A drone's electronics bay needs a flat upper deck that ties four arm roots together. Datum: the bay's centre, x to the right, y to the rear.

- Roots: M4 screws 187 and 221 mm out along the 45° diagonals, 17 mm to either side.
- Posts: M3 screws at (±128, ±30) and (±62, ±118).
- Two upright panels, 2 mm thick and leaning 3°, push 16 mm wide tabs through the deck at x ±28, y ±140.8.
- A cover surrounds it. Its inner wall passes through (±143.9, 0), (±178.6, ±146.7), (±146.9, ±178.4) and (±48.7, ±144).

With the deck on, a hand must reach the motor plugs, which end 95 mm out on the diagonals. At full thrust each root pushes 1.5 kN toward the centre. Expect spray mist. We need 300 a year.

The deck is a frame loaded in its own plane, so it can be flat: 2 mm 7075-T6 sheet, laser cut and black anodised, with no tool to pay for.

The outline follows the cover's wall about 0.5 mm inside it, which leaves the most metal round the outer root screws. The opening is 220 x 210 mm with its corners cut by 55 mm. Its diagonal edges lie 113 mm from the centre, 18 mm beyond the plugs.

That leaves side limbs 33 mm wide at the waist. A root's 1.5 kN splits into 1.06 kN along each limb, and 1,060 / (33 x 2) is 16 MPa on average. The limb bows in by about 17 mm, which adds at most 50 MPa of bending.

Thrust presses the limbs, so the thin sheet must not buckle. The posts hold it: their widest gap is 124 mm, at front and rear, where the limb is 38.5 mm wide. The limb runs on to the roots, 64 mm farther, which steadies its ends, so about 0.7 of the gap counts, or 87 mm. It then buckles at π² x 71,000 x 25.7 / 87², which is 2.4 kN, against 1.06 kN. Every post screw must therefore be in before flight.

Screw holes are 4.3 and 3.2 mm. The tab slots are 16.2 x 2.3 mm, because the panels lean. Only 1.5 mm of metal remains outside each slot; it locates the panel, and the front and rear limbs can do without it. The 34.7 mm inside the slots carries their 1.06 kN at 15 MPa, with at most 58 MPa of bending. Corners have a 5 mm radius.

The part in build123d (millimetres):

```python
"""Upper plate."""

import math
from build123d import *

SIDES = (-1, 1)
CLEAR = {2.5: 2.8, 3: 3.2, 4: 4.3, 5: 5.5}  # clearance hole for each screw


def sin(degrees):
    return math.sin(math.radians(degrees))


def cos(degrees):
    return math.cos(math.radians(degrees))


def tan(degrees):
    return math.tan(math.radians(degrees))


def turned(x, y, degrees):
    return x * cos(degrees) - y * sin(degrees), x * sin(degrees) + y * cos(degrees)


def four(x, y):
    return [(-x, -y), (x, -y), (x, y), (-x, y)]


ARM_ANGLES = (225, 315, 45, 135)
PLATE_T = 2
DECK_GAP = 42
BODY_QUARTER = ((148, 0), (183, 148), (148, 183), (48, 148))
UPPER_INSET = 4.5
HATCH_W, HATCH_L, HATCH_CORNER = 220, 210, 55
POST_SPOTS = four(128, 30) + four(62, 118)
PANEL_TAB_W = 16
PANEL_TAB_X = 28
CANOPY_WALL = 1.7
CANOPY_DRAFT = 3
PANEL_GAP = 2.2
PANEL_Y = BODY_QUARTER[-1][1] - CANOPY_WALL - PANEL_GAP - PLATE_T / 2  # at its foot; it leans with the canopy's wall
ROOT_X = 246
ROOT_SCREWS = [(x, s * 17) for x in (-59, -25) for s in SIDES]


def body_outline(inset=0.0):
    """Corners of the body's plan, anticlockwise."""
    half = [*BODY_QUARTER, *((-x, y) for x, y in BODY_QUARTER[:0:-1])]
    corners = [Vector(x, y) for x, y in half] + [Vector(-x, -y) for x, y in half]
    out = []
    for a, b, c in zip(corners[-1:] + corners, corners, corners[1:] + corners[:1]):
        m, n = (Vector(-way.Y, way.X).normalized() for way in (b - a, c - b))
        out.append(tuple(b + (m + n) * (inset / (1 + m.dot(n))))[:2])
    return out


def on_arms(spots, x0=0):
    return [turned(x0 + x, y, angle) for angle in ARM_ANGLES for x, y in spots]


def shared_plate_holes(z):
    """For the plate whose middle lies that far above the lower deck's top, where the panels stand."""
    with Locations(on_arms(ROOT_SCREWS, ROOT_X)):
        Circle(CLEAR[4] / 2, mode=Mode.SUBTRACT)
    with Locations(POST_SPOTS):
        Circle(CLEAR[3] / 2, mode=Mode.SUBTRACT)
    with Locations(four(PANEL_TAB_X, PANEL_Y - z * tan(CANOPY_DRAFT))):
        Rectangle(PANEL_TAB_W + 0.2, PLATE_T + 0.3, mode=Mode.SUBTRACT)


def octagon(w, l, corner):
    return [(sx * (w / 2 - a), sy * (l / 2 - b)) for sx, sy in four(1, 1) for a, b in (((0, corner), (corner, 0)) if sx == sy else ((corner, 0), (0, corner)))]


with BuildPart() as plate:
    with BuildSketch() as plan:
        Polygon(*body_outline(UPPER_INSET), align=None)
        Polygon(*octagon(HATCH_W, HATCH_L, HATCH_CORNER), align=None, mode=Mode.SUBTRACT)
        fillet(plan.vertices(), 5)
        shared_plate_holes(DECK_GAP + PLATE_T / 2)
    extrude(amount=PLATE_T)

result = plate.part
```
